- A gantry stands on two legs, each with a rack drive behind it. This part covers the right-hand side of a leg and the right half of the rear; a counterpart covers the left.
- Datum: the leg's centre line, the gantry's front plane, the top of the leg's foot plate.
- Leg: side face 48 from the centre line, 235 deep, with M5 threads 30 and 205 back, 85 up.
- Drive: 45 to the side, plus 2 of adjustment; it reaches 387 back.
- The gantry's floor is 110 up.
- Behind, a bellows frame lies in the plane 392 back. One of its screws, a 4.8 sheet-metal screw, needs a hold 25 to the right and 62 up.
- Dust and oil mist; accelerations of 0.8 g.
- Two a machine, 240 a year.

One bend does it: a long arm lies on the leg and runs back past the drive, and a short arm turns in behind. I cut it from 2 mm DC01 by laser and fold it once.

The long arm's inner face is the leg's own side at 48, which leaves about 1 mm beside the drive at the end of its adjustment. The rear arm's outer face is at 392, where the bellows frame lies flat on it, and its inner face clears the drive by 3 mm. It ends 0.5 short of the centre line, so the counterpart meets it with a 1 mm gap.

The height of 107.5 leaves 2 mm over the foot plate and 0.5 under the gantry's floor. Two 5.5 holes take the leg's M5 screws. A 3.8 hole gives the bellows screw its thread.

The part in build123d (millimetres):

```python
"""Right leg cover. x and y count from the brief's datum, but z from the workshop floor: the top of the foot plate is at z = 715."""

import math
from build123d import *

X, Y, Z = Vector(1, 0, 0), Vector(0, 1, 0), Vector(0, 0, 1)
CUT = Mode.SUBTRACT
SHEET = 2
CLEAR = {3: 3.4, 4: 4.5, 5: 5.5, 6: 6.6, 8: 9, 10: 11, 12: 13.5}
PILOT = 3.8
LEG_X = 910
GANTRY_DEPTH = 390
GANTRY_BOTTOM = 825
LEG = (96, 235, 115)
LEG_COVER_YS = (30, 205)
LEG_COVER_Z = 800
LEG_COVER_BOTTOM = 717
Y_TAB_SCREWS = [(LEG_X + x, 777) for x in (-25, 25)]


def pins(points, along, d, length, mode=Mode.ADD):
    with Locations(*[Plane(origin=p, z_dir=along) for p in points]):
        Cylinder(d / 2, length, align=(Align.CENTER, Align.CENTER, Align.MIN), mode=mode)


def prism(faces, axis, start, end, mode=Mode.ADD):
    """Extrudes a section along X (drawn in y, z), Y (drawn in x, z) or Z (drawn in x, y)."""
    plane, way = {"X": (Plane.YZ, X), "Y": (Plane.XZ, Y), "Z": (Plane.XY, Z)}[axis]
    faces = faces if isinstance(faces, list) else [faces]
    extrude([Pos(way * min(start, end)) * (plane * f) for f in faces], amount=abs(end - start), dir=way, mode=mode)


def trace(points, radii, t, shift=0):
    """The edges of a bent sheet's face, or of a line so far inside it. The metal lies to the left; radii are inside radii."""
    points = [Vector(p) for p in points]
    ways = [(b - a).normalized() for a, b in zip(points, points[1:])]
    left = [Z.cross(w) for w in ways]
    edges, here = [], points[0] + left[0] * shift
    for i, r in enumerate(radii):
        turn = math.atan2(ways[i].cross(ways[i + 1]).Z, ways[i].dot(ways[i + 1]))
        reach = (r + t * (turn > 0)) * math.tan(abs(turn) / 2)
        a, b = points[i + 1] - ways[i] * reach + left[i] * shift, points[i + 1] + ways[i + 1] * reach + left[i + 1] * shift
        edges += [Edge.make_line(here, a), Edge.make_tangent_arc(a, ways[i], b)]
        here = b
    return edges + [Edge.make_line(here, points[-1] + left[-1] * shift)]


def bent(points, t=SHEET, radii=None):
    """The section of a bent sheet; its bends have an inside radius of one thickness unless given."""
    radii = radii or [t] * (len(points) - 2)
    a, b = trace(points, radii, t), trace(points, radii, t, t)
    return Face(Wire([*a, Edge.make_line(a[-1] @ 1, b[-1] @ 1), *b, Edge.make_line(a[0] @ 0, b[0] @ 0)]))


half = LEG[0] / 2 + SHEET
with BuildPart() as part:
    prism(bent([(half, 0), (half, GANTRY_DEPTH + SHEET), (0.5, GANTRY_DEPTH + SHEET)]), "Z", LEG_COVER_BOTTOM, GANTRY_BOTTOM - 0.5)
    pins([(half, y, LEG_COVER_Z) for y in LEG_COVER_YS], -X, CLEAR[5], SHEET, CUT)
    pins([(Y_TAB_SCREWS[1][0] - LEG_X, GANTRY_DEPTH, Y_TAB_SCREWS[1][1])], Y, PILOT, SHEET, CUT)

result = part.part
```
